Front housing of a wall-mounted chain drive, indoors, -20 to 65 °C; 60,000 a year. X from centreline, Y up from underside, Z forward from back.

Rear shell meets it at Z 2.4, 45 wide, 180 tall, round-topped; screws (±15.6, 6.6 and 73, 22), (0, 174, 8.4). Gear case: front Z 16.8, below Y 136 Z 21; Ø13.2 boss (0, 157.5), Ø5.6 key (-1.2, 143.8), ears (±16.3, 157.5, 11.6). Motor: Ø24.4, X -3.7, Z 15, Y 82–113. Board: front Z 27.8, screws (-9.5, 14.5), (10.5, 43), USB-C Z 25. Buttons: Ø10.9, Y 22.6, 38.8, 55; frame holes Ø2 at X -16.3, Y 30.7, 46.9. Light pipe: Ø2.6, Y 9.2. Chain guide: Ø3.8 holes (±10.5, 133.5, 23.3). Sliding cover above Y 118, its edge dipping in an arc to Y 111.3 at the centreline: inside Z 34, rails X ±18.9, Z 27.5–28.8, notch Y 123.6, crown window Z 21.8–24.7. Bracket tongue: 16 wide, to Z 3.8, its pawl to 5.35. Chain pull: 76 N up at Z 26.3.

So many seats in one piece call for a moulding. ABS with 2 mm walls opens to the back, where most bosses, ribs and studs point. The outside has 2° of draft. Slides form what faces sideways: the cover's grooves, the charging mouth and the crown lug.

The deck holds the gear case's boss. As the case tilts about its ears, it bears up to 76 × 14.7 / 6.4 = 175 N, some 8 MPa. Its hole is round, 13.4 mm. The key's hole is oblong along the line between the two, so it stops rotation without fighting the boss over their spacing.

The cover clicks onto a finger cut free in the neck, 8 mm wide and 1.2 mm thick. Its bump sits 11.4 mm from the root and gives way by 0.9 mm, a strain of 3 × 1.2 × 0.9 / (2 × 11.4²) = 1.2%, which ABS stands for occasional use. Two 7.5 mm pegs carry the chain guide and let it lift off.

The part in CadQuery (millimetres):

```python
"""Main shell."""

import math
import cadquery as cq


def tan(degrees):
    return math.tan(math.radians(degrees))


def polar(r, degrees, start=(0, 0)):
    return start[0] + r * math.cos(math.radians(degrees)), start[1] + r * math.sin(math.radians(degrees))


HEIGHT, DEPTH, TOP_R = 180, 36, 22.5
AXIS = HEIGHT - TOP_R  # the sprocket turns in the middle of the round top
SEAM = 2.4  # where the two shells meet, and the body is widest
DRAFT, RIB_DRAFT, PIN_DRAFT = 2, 1, 0.6
WALL, RIB, GAP, CHAMFER, LEAD_IN = 2, 1.4, 0.2, 0.3, 1
EDGE_R, FOOT_R, DECK_R, SHOULDER_R = 3, 1, 0.6, 1
DECK, SHOULDER = 19, 128.2  # back wall and floor of the chain chamber
HUMP_HALF, HUMP_Y, HUMP_Z = 19.1, 138.5, 23.3  # the deck steps forward over the worm
STRIP_R, STRIP_DEEP, STRIP_BLEND = 8.8, 1.2, 1.2
BUTTON_D = 10.9
BUTTON_PITCH = 16.2
BUTTON_Y = [22.6 + k * BUTTON_PITCH for k in range(3)]  # down, stop, up
LIGHT_Y, LIGHT_D = 9.2, 1.2
COVER_SEAM, TONGUE, TONGUE_HALF, FLAP = 118, 111.3, 18.3, 27.3
SKIRT = 1.5
NECK_IN, NECK_FRONT = 1.85, DEPTH - WALL - GAP  # the body's neck under the cover
RAIL_X, RAIL_H, RAIL_Y = 18.9, 1.3, 119.5  # rails in the cover's flaps
GLIDE_X, GLIDE_W, GLIDE_H, GLIDE_Y = 6.6, 1.2, 0.15, (112.7, 127.5)  # ribs on the neck, on which the cover lies flat under a thumb
LUG_W, LUG_Z, LUG_H, LUG_TIP, LUG_NOSE = 5, 22, 2.5, 21.45, 0.9  # crown lug
PIER_W, PIER_FROM, PIER_TO = 8, 16.3, 19.3  # the lug's pier, between the chain's strands
CATCH_W, CATCH_T, CATCH_ROOT, CATCH_Y, CATCH_TIP, CATCH_H = 8, 1.2, 112.2, 123.6, 125, 1.1  # detent finger
KERB_R, KERB_H = 19.8, 2.2  # the kerb behind the skirt
PILOT_D = 1.75
BOSS_D = 4.8
CORNER_X, CORNER_Y, CORNER_Z = 15.6, (6.6, 73), 22
CROWN_Y, CROWN_Z = AXIS + 16.5, 8.4
SHELL_SCREWS = [(s * CORNER_X, y, CORNER_Z) for y in CORNER_Y for s in (-1, 1)] + [(0, CROWN_Y, CROWN_Z)]
ARM_W = 3
ARM_ROOT = -14
SPINE_W = 4.6
CARRIER_Z = DEPTH - STRIP_DEEP - WALL - 0.1
STUD_D = 2
STUD_L = 3.6
STUDS = [(ARM_ROOT - SPINE_W / 2, BUTTON_Y[1] + s * BUTTON_PITCH / 2) for s in (-1, 1)]
PIPE_D = 2.6
PIPE_BOSS_Z = 30.2
MODULE = 0.5
WHEEL_TEETH, PINION_TEETH, CLUSTER_TEETH, OUTPUT_TEETH = 22, 14, 30, 41
WORM_M = 0.6
WORM_PD = 7
STAGE_ANGLES = (265, 326, 262)  # from the output shaft to the upper cluster gear, on to the lower one, and on to the worm wheel
UPPER_AT = polar(MODULE * (PINION_TEETH + OUTPUT_TEETH) / 2, STAGE_ANGLES[0])
LOWER_AT = polar(MODULE * (PINION_TEETH + CLUSTER_TEETH) / 2, STAGE_ANGLES[1], UPPER_AT)
WHEEL_AT = polar(MODULE * (PINION_TEETH + CLUSTER_TEETH) / 2, STAGE_ANGLES[2], LOWER_AT)
MOTOR_X = WHEEL_AT[0] - (WORM_M * WHEEL_TEETH + WORM_PD) / 2
MOTOR_Z = 15
MOTOR_D = 24.4
PAD_L, PAD_W, PAD_T, PAD_SQUEEZE, PAD_Y = 14, 10, 1, 0.2, 92  # 40 Shore A
SADDLE_Y, SADDLE_PLAY = (86, 96, 106), 0.6
PAD_SEAT_Z = MOTOR_Z + MOTOR_D / 2 + PAD_T - PAD_SQUEEZE
SPLIT = 11.6
CASE_BOSS_D = 13.2
BOSS_PLAY = 0.2
KEY_D = 5.6
EARS = [(s * 16.3, 0) for s in (-1, 1)]
PEG_D = 3.6
PEG_H = 7.5
PEGS = [(s * 10.5, -24) for s in (-1, 1)]
BOARD_T = 1.2
BOARD_Z = 26.6
BOARD_SCREWS = [(-9.5, 14.5), (10.5, 43)]
LEDGE_X, LEDGE_Y = 17.2, (12, 61)
USB_W = 8.94
USB_H = 3.26
USB_MOUTH = 1.9
USB_Z = BOARD_Z - USB_H / 2
USB_PLUG_W, USB_PLUG_H = 12.8, 7  # room for the USB Type-C plug's 12.35 x 6.5 grip
CHANNEL_HALF = 8.4
CHANNEL_Z = 5.4
UPWARD = (True, False)


def level(z):
    return cq.Workplane("XY", origin=(0, 0, z))


def half(z):
    """Half the body's width, z in front of the back face."""
    return TOP_R - abs(z - SEAM) * tan(DRAFT)


def arch(r, z):
    """The body's outline, r to each side, at the level z."""
    return (
        level(z)
        .moveTo(-r, AXIS)
        .lineTo(-r, TOP_R - r)
        .lineTo(r, TOP_R - r)
        .lineTo(r, AXIS)
        .threePointArc((0, AXIS + r), (-r, AXIS))
        .close()
    )


def hull(r, back, front, edge):
    """A drafted body of that outline, rounded along the sides and the top of its front."""
    return arch(r, back).extrude(front - back, taper=DRAFT).faces(">Z").edges("not <Y").fillet(edge)


def cover_form(grow, z, amount):
    """All that lies above the cover's seam, which dips in an arc."""
    dip = COVER_SEAM - TONGUE
    r = (TONGUE_HALF**2 + dip**2) / (2 * dip)
    above = level(z).moveTo(0, COVER_SEAM - grow).rect(4 * TOP_R, 4 * TOP_R, centered=UPWARD).extrude(amount, taper=RIB_DRAFT)
    tongue = level(z).moveTo(0, TONGUE + r).circle(r + grow).extrude(amount, taper=RIB_DRAFT)
    return above.union(tongue)


def deck_face(form):
    return form.faces("|Z").filter(lambda f: abs(f.Center().z - DECK) < 0.01)


def housing_form(t):
    """The main shell's solid form, t under its outer surface."""
    seat = cover_form(t + GAP / 2, DEPTH, FLAP - t - DEPTH).cut(
        hull(half(DECK) - NECK_IN - t, DECK, NECK_FRONT - t, max(SKIRT - t, 0.5))
    )
    strip_r = STRIP_R + t * tan(22.5)
    strip = (  # button strip
        level(DEPTH - t)
        .slot2D(2 * BUTTON_Y[-1] + 2 * strip_r, 2 * strip_r, 90)
        .extrude(-STRIP_DEEP, taper=45)
    )
    form = hull(TOP_R - t, SEAM, DEPTH - t, EDGE_R - t).cut(strip)
    if not t:
        form = form.edges().filter(
            lambda e: e.BoundingBox().zlen < 0.01
            and abs(e.Center().x) < STRIP_R + 0.1
            and BUTTON_Y[0] < e.Center().y < COVER_SEAM
        ).fillet(STRIP_BLEND)
        form = form.faces("<Y").edges().filter(lambda e: e.Center().z > SEAM + 1).fillet(FOOT_R)
    form = form.cut(seat)

    chamber = (  # chain chamber
        level(DEPTH)
        .moveTo(0, SHOULDER - t - GAP)
        .rect(4 * TOP_R, 4 * TOP_R, centered=UPWARD)
        .extrude(DECK - t - DEPTH, taper=RIB_DRAFT)
    )
    form = form.cut(chamber)
    if not t:
        form = deck_face(form).edges("<Y").fillet(SHOULDER_R)
        form = deck_face(form).edges("not <Y").fillet(DECK_R)

    hump = (  # hump over the worm
        level(DECK - t)
        .moveTo(0, SHOULDER - t - 1)
        .rect(2 * (HUMP_HALF - t), HUMP_Y - SHOULDER + 1, centered=UPWARD)
        .extrude(HUMP_Z - DECK, taper=RIB_DRAFT)
    )
    return form.union(hump)


def catch_bump(grow, width):
    """The detent's bump: ramps of 45 degrees both ways."""
    top, foot = NECK_FRONT + CATCH_H + grow, 0.3 + CATCH_H + grow
    return (
        cq.Workplane("YZ")
        .polyline([(CATCH_Y - foot, NECK_FRONT), (CATCH_Y + foot, NECK_FRONT), (CATCH_Y + 0.3, top), (CATCH_Y - 0.3, top)])
        .close()
        .extrude(width / 2, both=True)
    )


def saddles(width, root, top):
    """Three ribs across a shell that stiffen it and lead the motor to its pad"""
    ribs = level(root).pushPoints([(0, y) for y in SADDLE_Y]).rect(width, RIB + 0.1).extrude(top - root, taper=PIN_DRAFT)
    motor = cq.Workplane("XZ", origin=(MOTOR_X, 0, MOTOR_Z))
    return ribs.cut(motor.circle(MOTOR_D / 2 + SADDLE_PLAY).extrude(-HEIGHT)).cut(
        cq.Workplane("XZ", origin=(MOTOR_X, 0, MOTOR_Z)).rect(PAD_W + 2, 2 * DEPTH).extrude(-HEIGHT)
    )


inside = DEPTH - WALL
shell = housing_form(0).cut(housing_form(WALL))

# screw bosses, tied to the side walls
corners = [(x, y) for x, y, z in SHELL_SCREWS[:-1]]
shell = shell.union(
    level(inside).pushPoints(corners).circle(BOSS_D / 2 + 0.1).extrude(CORNER_Z - inside, taper=PIN_DRAFT)
)
shell = shell.union(
    level(inside + 0.3)
    .pushPoints([(math.copysign(CORNER_X + 3.3, x), y) for x, y in corners])
    .rect(3.4, RIB)
    .extrude(CORNER_Z + 1.5 - inside, taper=PIN_DRAFT)
)
shell = shell.union(
    level(DECK - WALL).moveTo(0, CROWN_Y).circle(BOSS_D / 2).extrude(CROWN_Z + WALL - DECK, taper=PIN_DRAFT)
)
for x, y, z in SHELL_SCREWS:
    depth = (inside if z == CORNER_Z else DECK - WALL) - z
    shell = shell.cut(level(z).moveTo(x, y).circle(PILOT_D / 2).extrude(depth, taper=PIN_DRAFT))

# bosses and ledges under the board
board_front = BOARD_Z + BOARD_T
shell = shell.union(
    level(inside + 0.3)
    .pushPoints(BOARD_SCREWS)
    .circle(BOSS_D / 2)
    .extrude(board_front - inside - 0.3, taper=PIN_DRAFT)
)
shell = shell.union(
    level(inside + 0.3)
    .pushPoints([(s * (LEDGE_X + 1.6), y) for s in (-1, 1) for y in LEDGE_Y])
    .rect(3.2, RIB)
    .extrude(board_front - inside - 0.3, taper=PIN_DRAFT)
)
shell = shell.cut(
    level(board_front)
    .pushPoints(BOARD_SCREWS)
    .circle(PILOT_D / 2)
    .extrude(inside + 0.2 - board_front, taper=PIN_DRAFT)
)

# ribs under the motor's pad
shell = shell.union(
    level(inside)
    .pushPoints([(MOTOR_X + k * (PAD_W / 2 - RIB / 2), PAD_Y) for k in (-1, 0, 1)])
    .rect(RIB, PAD_L)
    .extrude(PAD_SEAT_Z - inside, taper=PIN_DRAFT)
)
shell = shell.union(saddles(2 * half(inside) - WALL / 2, inside, DECK))

# bosses for the gear case's ears, tied to the side walls
ears = [(x, AXIS + y) for x, y in EARS]
shell = shell.union(
    level(DECK - WALL).pushPoints(ears).circle(BOSS_D / 2).extrude(SPLIT + WALL - DECK, taper=PIN_DRAFT)
)
shell = shell.union(
    level(DECK - WALL)
    .pushPoints([(x + math.copysign(3, x), y) for x, y in ears])
    .rect(3, RIB)
    .extrude(SPLIT + WALL - DECK, taper=PIN_DRAFT)
)
shell = shell.cut(
    level(SPLIT).pushPoints(ears).circle(PILOT_D / 2).extrude(DECK - WALL - SPLIT, taper=PIN_DRAFT)
)

# ribs and studs for the button carrier
shell = shell.union(
    level(inside)
    .pushPoints(STUDS)
    .rect(RIB, BUTTON_PITCH - 2 * ARM_W)
    .extrude(CARRIER_Z - inside, taper=RIB_DRAFT)
)
shell = shell.union(
    level(CARRIER_Z - STUD_L)
    .pushPoints(STUDS)
    .circle(STUD_D / 2)
    .extrude(inside - CARRIER_Z + STUD_L)
    .faces("<Z")
    .edges()
    .chamfer(CHAMFER)
)

# button holes, and the light hole with its boss
strip_inside = inside - STRIP_DEEP
shell = shell.union(
    level(strip_inside).moveTo(0, LIGHT_Y).circle(BOSS_D / 2).extrude(PIPE_BOSS_Z - strip_inside, taper=DRAFT)
)
shell = (
    shell.cut(level(PIPE_BOSS_Z).moveTo(0, LIGHT_Y).circle(PIPE_D / 2).extrude(strip_inside - PIPE_BOSS_Z))
    .cut(level(PIPE_BOSS_Z).moveTo(0, LIGHT_Y).circle(PIPE_D / 2 + CHAMFER).extrude(CHAMFER, taper=45))
    .cut(level(PIPE_BOSS_Z).moveTo(0, LIGHT_Y).circle(LIGHT_D / 2).extrude(DEPTH - PIPE_BOSS_Z))
)
shell = shell.cut(
    level(strip_inside)
    .pushPoints([(0, y) for y in BUTTON_Y])
    .circle(BUTTON_D / 2 + GAP + 0.1)
    .extrude(WALL, taper=RIB_DRAFT)
)

# deck: a round hole for the gear case's boss, and an oblong one for its key
case_hole_r = (CASE_BOSS_D + BOSS_PLAY) / 2
shell = (
    shell.cut(level(DECK - WALL).moveTo(0, AXIS).circle(case_hole_r).extrude(WALL))
    .cut(level(DECK - WALL).moveTo(0, AXIS).circle(case_hole_r + CHAMFER).extrude(CHAMFER, taper=45))
    .cut(
        level(DECK - WALL)
        .moveTo(UPPER_AT[0], AXIS + UPPER_AT[1])
        .slot2D(2 * GAP + KEY_D + BOSS_PLAY, KEY_D + BOSS_PLAY, STAGE_ANGLES[0])
        .extrude(WALL)
    )
)

# pegs for the chain guide
peg_neck = PEG_H - 2 * CHAMFER
peg = (
    cq.Workplane("XZ")
    .polyline([
        (0, 0),
        (PEG_D / 2, 0),
        (PEG_D / 2 - peg_neck * tan(PIN_DRAFT), peg_neck),
        (PEG_D / 2 - PEG_H * tan(PIN_DRAFT) - 2 * CHAMFER, PEG_H),
        (0, PEG_H),
    ])
    .close()
    .revolve(360, (0, 0, 0), (0, 1, 0))
)
for x, y in PEGS:
    shell = shell.union(peg.translate((x, AXIS + y, HUMP_Z)))

# kerb that backs the free edge of the cover's skirt
kerb_in = KERB_R - RIB
kerb_end = PIER_W / 2 + WALL
kerb = (
    level(DECK)
    .moveTo(KERB_R, SHOULDER - 2 * GAP)
    .lineTo(KERB_R, AXIS)
    .threePointArc(polar(KERB_R, 45, (0, AXIS)), (kerb_end, AXIS + math.sqrt(KERB_R**2 - kerb_end**2)))
    .lineTo(kerb_end, AXIS + math.sqrt(kerb_in**2 - kerb_end**2))
    .threePointArc(polar(kerb_in, 45, (0, AXIS)), (kerb_in, AXIS))
    .lineTo(kerb_in, SHOULDER - 2 * GAP)
    .close()
    .extrude(KERB_H, taper=RIB_DRAFT)
)
shell = shell.union(kerb).union(kerb.mirror("YZ", (0, 0, 0)))

# pier with the lug that holds the cover's crown
pier = cq.Sketch().rect(PIER_W, PIER_TO - PIER_FROM).vertices().fillet(1)
shell = shell.union(
    cq.Workplane("XY", origin=(0, AXIS + (PIER_FROM + PIER_TO) / 2, DECK))
    .placeSketch(pier)
    .extrude(LUG_Z + LUG_H - DECK, taper=RIB_DRAFT)
)
shell = shell.union(
    cq.Workplane("XY", origin=(0, AXIS + PIER_TO - 0.5, LUG_Z))
    .box(LUG_W, LUG_TIP - PIER_TO + 0.5, LUG_H, centered=(True, False, False))
    .faces(">Y")
    .edges()
    .chamfer(LUG_NOSE)
)

# grooves for the cover's rails, flared at their mouths, and the ribs that it glides on
foot, roof, mouth = RAIL_Y - 0.5, FLAP + RAIL_H + 2 * GAP, SHOULDER - GAP
groove = (
    cq.Workplane("YZ", origin=(RAIL_X - GAP, 0, 0))
    .polyline([(foot, FLAP), (mouth + 0.5, FLAP), (mouth + 0.5, roof + LEAD_IN), (mouth, roof + LEAD_IN), (mouth - 1.5 * LEAD_IN, roof), (foot, roof)])
    .close()
    .extrude(WALL)
)
shell = shell.cut(groove).cut(groove.mirror("YZ", (0, 0, 0)))
shell = shell.union(
    level(NECK_FRONT)
    .pushPoints([(s * GLIDE_X, (GLIDE_Y[0] + GLIDE_Y[1]) / 2) for s in (-1, 1)])
    .rect(GLIDE_W, GLIDE_Y[1] - GLIDE_Y[0])
    .extrude(GLIDE_H, taper=45)
)

# detent finger, cut free in the neck and thinned
shell = shell.cut(
    level(NECK_FRONT - WALL)
    .moveTo(0, CATCH_ROOT)
    .rect(CATCH_W + 2, CATCH_TIP + 1 - CATCH_ROOT, centered=UPWARD)
    .extrude(WALL - CATCH_T)
)
finger = level(NECK_FRONT).moveTo(0, CATCH_ROOT).rect(CATCH_W, CATCH_TIP - CATCH_ROOT, centered=UPWARD).extrude(-CATCH_T)
shell = shell.cut(
    level(NECK_FRONT)
    .moveTo(0, CATCH_ROOT)
    .rect(CATCH_W + 2, CATCH_TIP + 1 - CATCH_ROOT, centered=UPWARD)
    .extrude(-CATCH_T)
    .cut(finger)
)
shell = shell.union(catch_bump(0, CATCH_W - 2))

# underside: notch for the bracket's tongue; mouth of the charging socket
shell = shell.cut(level(SEAM).rect(2 * CHANNEL_HALF, 3 * WALL).extrude(CHANNEL_Z - SEAM))
shell = shell.cut(
    cq.Workplane("XZ", origin=(0, USB_MOUTH - 0.3, USB_Z))
    .rect(USB_PLUG_W, USB_PLUG_H)
    .extrude(WALL)
    .edges("|Y")
    .fillet(2.5)
)
shell = shell.cut(
    cq.Workplane("XZ", origin=(0, 0, USB_Z))
    .rect(USB_W + 0.6, USB_H + 0.6)
    .extrude(-2 * WALL)
    .edges("|Y")
    .fillet(1.4)
)

result = shell
```
